A robot's joint is held by a fork, and this is the removable side opposite the drive. Distances are from the drive's middle plane and from the pivot axis. It turns in a plastic bush of 6.7 mm bore, 8.6 to 12.2 mm out, and must stay clear of the drive's raised face, which is 13.5 mm out and begins 7 mm from the axis. It joins the fork's web, which ends 11 mm out, is 18.5 mm wide there and lies 16.6 to 21 mm from the axis, with 1.4 mm pilot holes at 18.6 mm, 6.2 mm to each side. A groove down the middle of the web's inside, 3 mm wide and reaching 18.7 mm from the axis, takes the lead on. A three-core lead with a plug of 4.2 x 1.1 mm must pass from the pivot to the web, hidden by an oval cap of 17 x 9.5 x 1.2 mm. The cap's centre lies 3.75 mm from the axis toward the web, and its two 1.54 mm pegs 5.6 mm, 3.2 mm to each side. Two of the twelve also hold a 6 x 1.2 mm cable stop under the cap. A pull on the limb loads the pivot with 55 N. Yearly need: 240,000.

The lead decides the shape: it has to go through the pivot itself. The plug measures 4.34 mm across its corners, so the bore tapers from 4.8 to about 4.6 mm, inside a 6.5 mm journal. The wall left is nearly 1 mm, and 55 N bends it with only about 5 MPa. From there a channel 3 mm wide runs under the cap, and a window 4.6 mm long lets the plug through to the inside, beside the web.

At this volume I mould it in PA6-GF30 and paint it. The cheek is 4.5 mm thick, which would sink if solid, so cells 2 mm deep core its inside. Two counterbored screws go into the web's pilots. A recess takes the cap, with holes for its pegs, and a deeper seat of 6.2 mm takes the cable stop, so one tool serves all twelve places.

The model, in build123d:

```python
"""Idler cheek. The pivot is the z axis and z = 0 the drive's middle plane; outward is -z, and the web lies toward +x."""

import math
from build123d import *

FORK_REACH = 21  # pivot to the outside of a fork's web
DRAFT = 0.7
SMALL_CLEAR = 1.9
SMALL_SEAT = 3.6
LEAD_WAY = 3
PLUG_WAY = 4.6  # every hole that a lead is threaded through passes its plug
CASE_FACE = 11.5
BUSH_LENGTH = 2.9
BUSH_FLANGE_T = 0.7
IDLER_D = 6.5
IDLER_END_PLAY = 0.25
CHEEK_HALF, CHEEK_INSIDE, CHEEK_T = 9.5, 15.2, 4.5
CHEEK_ROWS = [(0, 0, 1), (1.2, 0.1, 1.1), (2.5, 0.6, 1.6), (3.7, 1.9, 2.2), (4.5, 3.9, 2.4)]  # height, inset, corner radius
WEB_T, WEB_END, WEB_TAPER = 4.4, -11, 0.27
CHEEK_SCREW_X, CHEEK_SCREW_Y, CHEEK_SCREW_SEAT = 18.6, 6.2, -15.5
OVAL_D, OVAL_LENGTH, OVAL_T = 9.5, 17, 1.2
OVAL_PEGS, OVAL_PEG_D = [(5.6, -3.2), (5.6, 3.2)], 1.6
HUB_D, WINDOW_X = 9.2, 6.6
FERRULE_D = 6
FERRULE_T = 1.2


def level(z):
    return Plane.XY.offset(z)


def polygon(corners):
    """A sketch through corners (x, y) or (x, y, radius)."""
    points = [corner[:2] for corner in corners]
    clockwise = sum(a[0] * b[1] - a[1] * b[0] for a, b in zip(points, points[1:] + points[:1])) < 0
    with BuildSketch() as sketch:
        Polygon(*(points[::-1] if clockwise else points), align=None)
        for x, y, radius in (corner for corner in corners if len(corner) > 2):
            fillet(sketch.vertices().sort_by_distance((x, y, 0))[0], radius)
    return sketch.sketch


def rectangle(x0, x1, y0, y1, radius=0):
    return polygon([(x, y, radius) if radius else (x, y) for x, y in ((x0, y0), (x1, y0), (x1, y1), (x0, y1))])


def circles(d, places=((0, 0),)):
    with BuildSketch() as sketch:
        with Locations(*places):
            Circle(d / 2)
    return sketch.sketch


def about_x(half):
    """Corners of one half, closed by their mirror image in the x axis."""
    return [*half, *[(x, -y, *radius) for x, y, *radius in reversed(half)]]


def boss(sketch, start, end, taper=0, on=Plane.XY, mode=Mode.ADD):
    """Extrudes a sketch between two heights over a plane; with a taper it narrows from start to end."""
    if not taper:
        extrude(on.offset(start) * sketch, end - start, dir=on.z_dir, mode=mode)
        return
    base = Plane(on.offset(start).origin, on.x_dir, on.z_dir * math.copysign(1, end - start))
    prisms = [Solid.extrude(face, on.z_dir * (end - start)) for face in (on.offset(start) * sketch).faces()]
    add([prism.draft([face for face in prism.faces() if abs(face.normal_at().dot(on.z_dir)) < 0.5], base, taper) for prism in prisms], mode=mode)


def pocket(sketch, start, end, taper=0, on=Plane.XY):
    boss(sketch, start, end, taper, on, Mode.SUBTRACT)


def turned(profile, mode=Mode.ADD):
    """Revolves corners (radius, z) about the z axis."""
    revolve(Plane.XZ * polygon(profile), Axis.Z, mode=mode)


def cheek_section(half, inset, radius):
    with BuildSketch() as sketch:
        with BuildLine():
            side, web = half - inset, FORK_REACH - inset
            ThreePointArc((0, side), (-side, 0), (0, -side))
            FilletPolyline((0, -side), (web, -side), (web, side), (0, side), radius=radius)
        make_face()
    return sketch.sketch


def cheek(half, way):
    """The cushion-shaped cheek, with the recess of its oval insert and its ribbed inside."""
    inside, outside = way * CHEEK_INSIDE, way * (CHEEK_INSIDE + CHEEK_T)
    loft([level(inside + way * z) * cheek_section(half, inset, radius) for z, inset, radius in CHEEK_ROWS])
    pocket(oval(0.1), outside, outside - way * OVAL_T)
    with BuildSketch(level(inside), mode=Mode.PRIVATE) as cells:
        with Locations((11.6, 0)):
            with GridLocations(2.9, 5.2, 3, 3):
                RectangleRounded(2, 4.2, 0.4)
    extrude(cells.sketch, way * 2, mode=Mode.SUBTRACT)


def oval(grow=0):
    with BuildSketch() as sketch:
        with Locations(((OVAL_LENGTH - OVAL_D) / 2, 0)):
            SlotOverall(OVAL_LENGTH + grow, OVAL_D + grow)
    return sketch.sketch


def web_section(taper):
    half, inside = CHEEK_HALF - taper, FORK_REACH - WEB_T + taper
    return polygon(about_x([(inside, half), (FORK_REACH, half, CHEEK_ROWS[0][2])]))


outside, end = -CHEEK_INSIDE - CHEEK_T, BUSH_LENGTH - CASE_FACE - 0.3
screws = [(CHEEK_SCREW_X, y) for y in (-CHEEK_SCREW_Y, CHEEK_SCREW_Y)]
with BuildPart() as idler:
    cheek(CHEEK_HALF - WEB_TAPER + 0.05, -1)
    loft([level(-CHEEK_INSIDE) * web_section(WEB_TAPER - 0.05), level(WEB_END) * web_section(WEB_TAPER)], ruled=True)
    shoulder = -CASE_FACE - BUSH_FLANGE_T - IDLER_END_PLAY
    turned([(0, -CHEEK_INSIDE), (HUB_D / 2, -CHEEK_INSIDE), (HUB_D / 2, shoulder), (IDLER_D / 2, shoulder), (IDLER_D / 2, end - 0.3), (IDLER_D / 2 - 0.2, end), (0, end)])
    pocket(circles(PLUG_WAY + 0.2), outside, end, 0.6)
    pocket(circles(FERRULE_D + 0.2), outside, outside + OVAL_T + FERRULE_T + 0.1)
    # The lead leaves the hub under the insert and comes in beside the web, by a window that passes its plug
    pocket(rectangle(0, WINDOW_X + PLUG_WAY, -LEAD_WAY / 2, LEAD_WAY / 2), outside + OVAL_T, -CHEEK_INSIDE - 1)
    pocket(rectangle(WINDOW_X, FORK_REACH - WEB_T + 2.1, -LEAD_WAY / 2, LEAD_WAY / 2), WEB_END, -CHEEK_INSIDE - 1.9, DRAFT)
    pocket(circles(OVAL_PEG_D, OVAL_PEGS), outside, -CHEEK_INSIDE)
    pocket(circles(SMALL_CLEAR, screws), outside, WEB_END)
    pocket(circles(SMALL_SEAT, screws), outside, CHEEK_SCREW_SEAT, DRAFT)

result = idler.part
```
